Design the lower body of a pocket drone, which carries drives, circuit board and camera. Datum: centre of the underside, x across, y rearward, z up. Four 35.7 mm propellers turn above z 9 at (±21.75, ±30), each lifting up to 0.23 N. Their 7 x 16 motors lie at z 4.2, pointing at the centre, front faces 4.8 from the rotor axes; covers over motors and gears meet this part at z 4.2. Each shaft's lower bush, 2 across, has its flange on z 2. Three 1.2 mm screws hold each cover from below: two stand 10 from the rotor axis along the motor, 4.9 to either side, and one 5.4 beyond the axis, where the cover has a spigot 1.9 across and 0.7 long. The upper body leaves 83.1 x 100.1 inside, continues the ducts from z 9, and is screwed on at (±37.5, ±13) and (0, ±39), through a board with its underside at z 3. Under that board a 4 mm lens at (0, -4.5) and a sonar at (0, 4) look down through the floor, a processor and a radio at (11.5, 0) and (26.5, 0) need cooling through it, and a memory card at x -24.5, whose free end lies at y -8.3, must not slip out. A camera 8.5 square looks forward at z 6.5, its front at y -48.8. The rear wall has a 9.3 x 3.6 port at z 5.4 and a 2.8 button hole at x 8.3, z 4.6. We need 50,000 a year.

One piece has to hold four drives in line with their ducts, so floor, duct rings and motor seats are a single ABS injection moulding with a 0.95 mm floor.

The mould parts at the motors' axis, z 4.2, inside the ducts. The rings therefore open by 1 degree both up and down from there, from a radius of 18.3 mm, 0.45 mm more than that of the propellers just above. They stop at z 8.9, 0.1 mm under the upper body.

Each gear housing hangs on the motor's cradle and two spokes, 1.1 mm thick and 3.6 mm deep. The cradle is open under the can for cooling, and two small crush ribs push the motor against its front wall. Their radius is 0.45 mm at the foot and 0.32 mm at the can's rim, across a gap of 0.2 mm. So they bite 0.12 mm into the room of the rim, and a can 0.1 mm short is still pushed. With 0.33 mm at the foot they would bite only 0.04 mm, and such a can would not be pushed at all. Coves of 0.5 mm join the rings to the floor.

Posts of 4.7 mm take the screws and bring the board to z 3. At the rear a tongue rises to the button's axis, z 4.6. It forms the lower part of port and button hole, so the upper body's openings can stay open downward.

The part in build123d (millimetres):

```python
"""Base."""

import math
from functools import cache
from build123d import *

WIDTH = 85
LENGTH = 102
HEIGHT = 13
CORNER_R = 21
WALL, ROOT_R = 0.95, 0.3  # the thinnest wall that ABS safely fills over a long way; short strips under the cans are 0.72
COVE_R = 0.5  # half a wall, where rings, motor seats and tongue stand on the floor
WALL_DRAFT, POST_DRAFT, SHUT_DRAFT = 0.6, 1, 4
NEST_GAP = 0.1  # round the base, inside the shell
GRILLE_X, GRILLE_SLOTS, GRILLE_PITCH, GRILLE_L, GRILLE_W = 20, 8, 3, 14, 1.8  # two fields of slots in the floor
ROTOR_X, ROTOR_Y = 21.75, 30
DUCT_R = 18.3
BELL_Z = 9
RING_TOP = BELL_Z - NEST_GAP
NOTCH_W, NOTCH_Z, NOTCH_ANGLE = 2, 6.4, 18  # window from each front duct into the space between the two
SPOKE_T, SPOKE_Z = 1.1, 0.6
AXIS_Z = 4.2  # motor axis, and the joint between cradle and cap
MOTOR_D, MOTOR_L, MOTOR_FRONT = 7, 16, 4.8  # coreless motor 716
MOTOR_TAIL = MOTOR_FRONT + MOTOR_L
MOTOR_GRIP = 0.04
CRADLE_R, CRADLE_START, NOSE_R = MOTOR_D / 2 + WALL, 3.8, 3.4
CRADLE_VENTS, CRADLE_VENT_W = [(6, 8.4), (11.6, 17.2)], 4.6  # from, to: the can lies bare underneath as well
TAIL_STOP_Z, TAIL_ROOM, TAIL_RIB_Y, TAIL_RIB_R = 2.6, 0.2, 2.4, 0.45  # two crush ribs, with a bite of 0.12 at the can's rim, push it against the cradle's front wall
TAIL_SEAT_W, TAIL_STOP_W = 9.1, 6.9
GEAR_ROOM_R, PINION_ROOM_R, PINION_ROOM_START, GEAR_FLOOR_Z = 3.1, 2.4, 1.8, 2
DRUM_R = GEAR_ROOM_R + WALL
STRAP_X, STRAP_Y, OUTER_POST_X = 10, 4.9, -5.4
POSTS = [(STRAP_X, STRAP_Y), (STRAP_X, -STRAP_Y), (OUTER_POST_X, 0)]
POST_Z = 2.4
POST_D, OUTER_POST_D = 3.3, 3.7  # wide enough to fill round their holes
CAP_HOLE_D = 1.45
CAP_HEAD_ROOM_D = 2.6
SPIGOT_D, SPIGOT_L, SPIGOT_PLAY, SPIGOT_LEAD = 1.9, 0.7, 0.04, 0.15
MOTOR_WINDOW_W = 9.2
WHEEL_BACK = 2.6
COLLAR_T = 0.35
SHAFT_Z = 1.1
SEAT_FLOOR_Z = 0.9
ROTOR_RISE = 0.03
KNURL_TO = AXIS_Z + WHEEL_BACK - SHAFT_Z
COLLAR_TOP = KNURL_TO + COLLAR_T
BUSH_FLANGE_T = 0.3
BUSH_SEAT_D = 1.97
GEAR_ROOF_Z = SHAFT_Z + COLLAR_TOP + ROTOR_RISE + BUSH_FLANGE_T
LENS_Z = HEIGHT / 2
CAMERA_W = 8.5
CAMERA_L = 5
BARREL_L = 1.6
CAMERA_Y = -48.8
POCKET_TOP = 8
POCKET_SIDE_L = 1.6
FLEX_W = 3.6
BOARD_Z, BOARD_T = 3, 0.8
BOARD_TOP = BOARD_Z + BOARD_T
EAR_SCREW_X, EAR_SCREW_Y, END_SCREW_Y = 37.5, 13, 39
FRONT_SCREW = (0, -END_SCREW_Y)
SCREWS = [(sx * EAR_SCREW_X, sy * EAR_SCREW_Y) for sx in (1, -1) for sy in (1, -1)] + [(0, END_SCREW_Y), FRONT_SCREW]
SCREW_POST_D, HEAD_ROOM_D, HEAD_ROOM_H, SCREW_HOLE_D = 4.7, 3, 1.5, 1.8
BOARD_PEGS = [(32.5, 10.6), (-32.5, -10.6)]
BOARD_PEG_D = 1.2
BOARD_RESTS, REST_D = [(0, -15.5), (0, 16)], 2.2
FLOW_AT = (0, -4.5)
FLOW_HOLE_D = 5
SONAR_AT = (0, 4)
HORN_THROAT_D = 1.2
HORN_MOUTH_D = 2.4
CARD_AT = (-24.5, 1.5)
CARD_SOCKET_L = 11.4
CARD_L = 15
CARD_END, CARD_STOP_L, CARD_STOP_H, CARD_PLAY = CARD_SOCKET_L / 2 - 0.5 - CARD_L, 4, 1.6, 0.3
USB_H = 3.26
PORT_W = 9.3
PORT_H = 3.6
PORT_R = 0.9
SWITCH_H = 1.6
PORT_Z, BUTTON_Z = BOARD_TOP + USB_H / 2, BOARD_TOP + SWITCH_H / 2  # the button stands in line with the switch's plunger
TONGUE_W, TONGUE_Y = 23, LENGTH / 2 - WALL - NEST_GAP  # the base's tongue forms both openings up to the button's axis
BUTTON_X = 8.3
BUTTON_D = 2.6
BUTTON_PLAY = 0.2
CORNERS = [("front left", 1, -1), ("rear left", 1, 1), ("rear right", -1, 1), ("front right", -1, -1)]
DUCTS = [(sx * ROTOR_X, sy * ROTOR_Y) for _, sx, sy in CORNERS]
DRIVES = [Location((x, y, 0), (0, 0, math.degrees(math.atan2(-y, -x)))) for x, y in DUCTS]
ON_FLOOR = (Align.CENTER, Align.CENTER, Align.MIN)


def lean(height, angle=WALL_DRAFT):
    return height * math.tan(math.radians(angle))


def level(z):
    return Plane.XY.offset(z)


def across_motor(x):
    """The plane square to the motor's axis, x from the rotor's."""
    return Plane((x, 0, AXIS_Z), x_dir=(0, 1, 0), z_dir=(1, 0, 0))


def rear_wall(x=0, y=TONGUE_Y, z=BUTTON_Z):
    return Plane((x, y, z), x_dir=(-1, 0, 0), z_dir=(0, 1, 0))


def plan(inset):
    with BuildSketch() as outline:
        RectangleRounded(WIDTH - 2 * inset, LENGTH - 2 * inset, CORNER_R - inset)
    return outline.sketch


def turned(profile):
    """A solid of revolution about z from (radius, height) corners."""
    with BuildPart() as solid:
        with BuildSketch(Plane.XZ):
            Polygon(*profile, align=None)
        revolve(axis=Axis.Z)
    return solid.part


def floor_corners(part, at, width, length):
    """The open edges on the floor's upper face whose middles lie in a rectangle about at."""
    edges = part.edges().filter_by(Plane.XY).filter_by_position(Axis.Z, WALL - 0.01, WALL + 0.01)
    return [edge for edge in edges if not edge.is_closed and abs(edge.center().X - at[0]) < width / 2 + 0.01 and abs(edge.center().Y - at[1]) < length / 2 + 0.01]


def ring_inside(z):
    return DUCT_R + lean(abs(z - AXIS_Z), POST_DRAFT)


def ring_outside(z):
    return ring_inside(RING_TOP) + WALL + lean(RING_TOP - z)


def rear_openings():
    with BuildSketch() as holes:
        with Locations((0, PORT_Z - BUTTON_Z)):
            RectangleRounded(PORT_W, PORT_H, PORT_R)
        with Locations((-BUTTON_X, 0)):
            Circle((BUTTON_D + BUTTON_PLAY) / 2)
    return holes.sketch


@cache
def drive_room():
    """The room for motor and gears between cradle and cap."""
    with BuildPart() as room:
        add(turned([(0, GEAR_FLOOR_Z), (GEAR_ROOM_R - lean(AXIS_Z - GEAR_FLOOR_Z, POST_DRAFT), GEAR_FLOOR_Z), (GEAR_ROOM_R, AXIS_Z),
                    (GEAR_ROOM_R - lean(GEAR_ROOF_Z - AXIS_Z, POST_DRAFT), GEAR_ROOF_Z), (0, GEAR_ROOF_Z)]))
        with BuildSketch(across_motor(PINION_ROOM_START)):
            Circle(PINION_ROOM_R)
        extrude(amount=MOTOR_FRONT - PINION_ROOM_START)
        with BuildSketch(across_motor(MOTOR_FRONT)):
            Circle((MOTOR_D - MOTOR_GRIP) / 2)
        extrude(amount=MOTOR_L + TAIL_ROOM)
    return room.part


@cache
def cradle_pockets():
    """Bush seat, screw holes and the spigot's socket of a cradle, with their lead-ins."""
    with BuildPart() as pockets:
        seat, socket, floor = BUSH_SEAT_D / 2, (SPIGOT_D + SPIGOT_PLAY) / 2, AXIS_Z - SPIGOT_L - NEST_GAP
        add(turned([(0, SEAT_FLOOR_Z), (seat, SEAT_FLOOR_Z), (seat, GEAR_FLOOR_Z - 0.15), (seat + 0.15, GEAR_FLOOR_Z), (0, GEAR_FLOOR_Z)]))
        with Locations(*[(x, y, POST_Z) for x, y in POSTS]):
            Cylinder(CAP_HOLE_D / 2, AXIS_Z - POST_Z, align=ON_FLOOR)
        with Locations((OUTER_POST_X, 0)):
            add(turned([(0, floor), (socket, floor), (socket, AXIS_Z - SPIGOT_LEAD), (socket + SPIGOT_LEAD, AXIS_Z), (0, AXIS_Z)]))
    return pockets.part


@cache
def duct_ring():
    """A duct's wall, with the cove that joins it to the floor."""
    corner = (ring_outside(WALL), WALL)
    foot = corner[0] + 2 * COVE_R
    with BuildPart() as ring:
        with BuildSketch(Plane.XZ) as section:
            Polygon((ring_inside(0), 0), (foot, 0), (foot, WALL), corner, (ring_outside(RING_TOP), RING_TOP), (ring_inside(RING_TOP), RING_TOP),
                    (DUCT_R, AXIS_Z), align=None)
            fillet(section.vertices().sort_by_distance(corner)[0], COVE_R)
        revolve(axis=Axis.Z)
    return ring.part


@cache
def tail_seat():
    """The seat of a motor's tail behind the ring, and the stop at its end, on their patch of floor"""
    start, end = DUCT_R + WALL / 3, MOTOR_TAIL + TAIL_ROOM
    with BuildPart() as seat:
        with Locations((start, 0)):
            Box(end - start + 2 * WALL, 2 * (CRADLE_R + WALL), WALL, align=(Align.MIN, Align.CENTER, Align.MIN))
        for length, width, top in ((end, TAIL_SEAT_W, AXIS_Z), (end + WALL, TAIL_STOP_W, TAIL_STOP_Z)):
            with BuildSketch():
                Rectangle(length, width, align=(Align.MIN, Align.CENTER))
            extrude(amount=top, taper=POST_DRAFT)
        split(bisect_by=across_motor(start), keep=Keep.TOP)
        fillet(floor_corners(seat, (end, 0), 2 * (end - DUCT_R - WALL), TAIL_SEAT_W), COVE_R)
    return seat.part


@cache
def duct():
    """One duct of the base: ring, two spokes, and the lower half of gear housing and motor seat."""
    wall_middle = DUCT_R + WALL / 2
    with BuildPart() as part:
        with BuildSketch(across_motor(0)):
            Circle(NOSE_R)
        extrude(amount=CRADLE_START)
        with BuildSketch(across_motor(CRADLE_START)):
            Circle(CRADLE_R)
        extrude(amount=DUCT_R + WALL / 3 - CRADLE_START)
        split(bisect_by=level(AXIS_Z), keep=Keep.BOTTOM)
        split(bisect_by=level(0), keep=Keep.TOP)
        # vents under the can
        with BuildSketch(level(POST_Z)):
            for start, end in CRADLE_VENTS:
                with Locations(((start + end) / 2, 0)):
                    RectangleRounded(end - start, CRADLE_VENT_W, 0.5)
        extrude(amount=-POST_Z, taper=-SHUT_DRAFT, mode=Mode.SUBTRACT)
        with BuildSketch(level(AXIS_Z)):
            Circle(DRUM_R)
        extrude(amount=-AXIS_Z, taper=POST_DRAFT)
        with BuildSketch(level(AXIS_Z)):
            with PolarLocations((GEAR_ROOM_R + wall_middle) / 2, 2, 120, 240):
                Rectangle(wall_middle - GEAR_ROOM_R, SPOKE_T)
        extrude(amount=SPOKE_Z - AXIS_Z, taper=POST_DRAFT)
        with BuildSketch(level(AXIS_Z)):
            with Locations((STRAP_X, 0)):
                SlotCenterToCenter(2 * STRAP_Y, POST_D, rotation=90)
            with Locations((OUTER_POST_X / 2, 0)):
                SlotCenterToCenter(-OUTER_POST_X, OUTER_POST_D)
        extrude(amount=POST_Z - AXIS_Z, taper=POST_DRAFT)
        # room for the heads of the cap's screws
        with Locations(*POSTS):
            Cylinder(CAP_HEAD_ROOM_D / 2, POST_Z, align=ON_FLOOR, mode=Mode.SUBTRACT)
        add(duct_ring())
        add(tail_seat())
        with BuildSketch(across_motor(DUCT_R - 2)):
            half, flare = MOTOR_WINDOW_W / 2, lean(RING_TOP, SHUT_DRAFT)
            Polygon((-half, 0), (half, 0), (half + flare, RING_TOP), (-half - flare, RING_TOP), align=None)
        extrude(amount=4, mode=Mode.SUBTRACT)
        add(drive_room(), mode=Mode.SUBTRACT)
        add(cradle_pockets(), mode=Mode.SUBTRACT)
        with Locations(*[(MOTOR_TAIL + TAIL_ROOM, side * TAIL_RIB_Y, WALL) for side in (1, -1)]):
            Cone(TAIL_RIB_R, TAIL_RIB_R / 3, TAIL_STOP_Z - WALL, align=ON_FLOOR)
    return part.part


@cache
def floor_holes():
    """Screw holes with room for the heads, the flow camera's opening, the sonar's horn and the cooling slots"""
    with BuildPart() as holes:
        with Locations(*SCREWS):
            add(turned([(0, 0), (HEAD_ROOM_D / 2 + lean(HEAD_ROOM_H, POST_DRAFT), 0), (HEAD_ROOM_D / 2, HEAD_ROOM_H),
                        (SCREW_HOLE_D / 2, HEAD_ROOM_H), (SCREW_HOLE_D / 2, BOARD_Z), (0, BOARD_Z)]))
        with BuildSketch(level(WALL)):
            with Locations(FLOW_AT):
                Circle(FLOW_HOLE_D / 2)
        extrude(amount=-WALL, taper=-25)
        with Locations(SONAR_AT):
            add(turned([(0, 0), (HORN_MOUTH_D / 2, 0), (HORN_THROAT_D / 2, WALL - 0.3), (HORN_THROAT_D / 2, WALL), (0, WALL)]))
        with BuildSketch(level(WALL)):
            with GridLocations(2 * GRILLE_X, 0, 2, 1):
                with GridLocations(GRILLE_PITCH, 0, GRILLE_SLOTS, 1):
                    SlotOverall(GRILLE_L, GRILLE_W, rotation=90)
        extrude(amount=-WALL, taper=-POST_DRAFT)
    return holes.part


def tongue():
    """The base's share of the rear wall, under port and button, with its cove"""
    corner, flare = (TONGUE_Y + lean(WALL), WALL), lean(BUTTON_Z, SHUT_DRAFT)
    with BuildPart() as wall:
        with BuildSketch(Plane.YZ) as section:
            Polygon((TONGUE_Y - WALL, 0), (LENGTH / 2, 0), (LENGTH / 2 - lean(BUTTON_Z), BUTTON_Z), (TONGUE_Y + lean(BUTTON_Z), BUTTON_Z), corner,
                    (TONGUE_Y - WALL, WALL), align=None)
            fillet(section.vertices().sort_by_distance(corner)[0], COVE_R)
        extrude(amount=TONGUE_W, both=True)
        with BuildSketch(Plane.XZ):
            Trapezoid(TONGUE_W + 2 * flare, BUTTON_Z, 90 - SHUT_DRAFT, align=(Align.CENTER, Align.MIN))
        extrude(amount=-LENGTH, mode=Mode.INTERSECT)
        with BuildSketch(rear_wall(y=TONGUE_Y - WALL)):
            add(rear_openings())
        extrude(amount=3 * WALL, mode=Mode.SUBTRACT)
    return wall.part


def nest():
    """What the base may fill inside the shell. At the body's corners it trims the rings' coves with the floor."""
    with BuildPart() as room:
        extrude(plan(WALL + NEST_GAP), amount=WALL + COVE_R, taper=SHUT_DRAFT)
        with Locations((0, 0, WALL + COVE_R)):
            Box(WIDTH, LENGTH, HEIGHT, align=ON_FLOOR)
    return room.part


@cache
def make_base():
    camera_back, pocket = CAMERA_Y + CAMERA_L, CAMERA_W / 2 + NEST_GAP
    card_stop = (CARD_AT[0], CARD_AT[1] + CARD_END - CARD_PLAY - WALL / 2)
    with BuildPart() as base:
        Box(WIDTH, LENGTH, WALL, align=ON_FLOOR)
        with Locations(*DUCTS):
            Hole(DUCT_R + WALL / 2)
        with Locations(*DRIVES):
            add(drive_room(), mode=Mode.SUBTRACT)
            add(duct())
        add(nest(), mode=Mode.INTERSECT)
        for side in (1, -1):
            angle = math.radians(NOTCH_ANGLE)
            with BuildSketch(Plane((side * ROTOR_X, -ROTOR_Y, NOTCH_Z), x_dir=(-math.sin(angle), -side * math.cos(angle), 0),
                                   z_dir=(-side * math.cos(angle), math.sin(angle), 0)).offset(DUCT_R - 1)):
                half, flare = NOTCH_W / 2, lean(AXIS_Z, SHUT_DRAFT)
                Polygon((-half, 0), (half, 0), (half + flare, AXIS_Z), (-half - flare, AXIS_Z), align=None)
            extrude(amount=3, mode=Mode.SUBTRACT)
        add(tongue())
        # posts under the board
        with BuildSketch(level(WALL)):
            with Locations(*SCREWS):
                Circle(SCREW_POST_D / 2)
            with Locations(*BOARD_PEGS, *BOARD_RESTS):
                Circle(REST_D / 2)
        extrude(amount=BOARD_Z - WALL, taper=POST_DRAFT)
        fillet([edge for edge in base.edges().filter_by_position(Axis.Z, WALL - 0.01, WALL + 0.01) if edge.is_closed and edge.radius < SCREW_POST_D], ROOT_R)
        with BuildSketch(level(BOARD_Z)):
            with Locations(*BOARD_PEGS):
                Circle(BOARD_PEG_D / 2)
        extrude(amount=BOARD_T, taper=SHUT_DRAFT)
        # stop that keeps the card in its socket
        with BuildSketch(level(WALL)):
            with Locations(card_stop):
                Rectangle(CARD_STOP_L, WALL)
        extrude(amount=CARD_STOP_H, taper=POST_DRAFT)
        fillet(floor_corners(base, card_stop, CARD_STOP_L, WALL), ROOT_R)
        # camera pocket: a rib at each side, two behind, and a sill
        with BuildSketch(level(WALL)):
            with Locations((pocket - NEST_GAP / 2, CAMERA_Y + BARREL_L)):
                Rectangle(WALL, POCKET_SIDE_L, align=Align.MIN)
            with Locations((FLEX_W / 2 + 0.3, camera_back)):
                Rectangle(1.2, WALL, align=Align.MIN)
            mirror(about=Plane.YZ)
        extrude(amount=POCKET_TOP - WALL, taper=WALL_DRAFT)
        with Locations((0, CAMERA_Y + BARREL_L + POCKET_SIDE_L / 2, WALL)):
            Box(2 * pocket + WALL, WALL, LENS_Z - CAMERA_W / 2 - WALL, align=ON_FLOOR)
        fillet(floor_corners(base, (0, camera_back), 2 * (pocket + WALL), 2 * (CAMERA_L - BARREL_L)), ROOT_R)
        add(floor_holes(), mode=Mode.SUBTRACT)
    return base.part


result = make_base()
```
